Each pack carries its own serial code, scanned at final test and again in the spares store. Design the label for it.

It goes on the flat rear cover. Measured from the cover's lower corner at the cable end, the clear area runs from 0.6 to 60 mm along and from 4 to 16.5 mm up. Notches lie below it and windows above. The cover is PC-ABS. The pack slides past the holder's side with 0.6 mm in total to spare, so the label must stay thin and its corners must not peel. Air in the server is at 35 °C. The label goes on last, after the pack has been tested. Quantity: 300,000 a year, each with a different code.

With 0.6 mm to spare beside the holder, I take polyester film 0.15 mm thick with its own adhesive. It uses a quarter of the gap, and film resists scuffing better than paper as the pack slides in.

The label is a 29 x 7 mm rectangle, a long strip that suits a linear code. It sits from 0.9 to 29.9 mm along the cover and from 5.5 to 12.5 mm up. That leaves 1.5 mm above the notches and 4 mm below the windows, so the whole adhesive face lies on flat plastic.

It is die-cut, with 0.5 mm corner radii against peeling. The code is printed pack by pack, so the cut shape stays the same for all of them.

The part in CadQuery (millimetres):

```python
"""Barcode label; the origin is the middle of its adhesive face, not the cover's corner."""

import cadquery as cq

CUT_R = 0.5  # corners of die-cut pieces
LABEL_T = 0.15
BARCODE = (29, 7)


def die_cut(length, width, thickness):
    return (
        cq.Workplane("XY")
        .rect(length, width)
        .extrude(thickness)
        .edges("|Z")
        .fillet(CUT_R)
    )


result = die_cut(*BARCODE, LABEL_T)
```
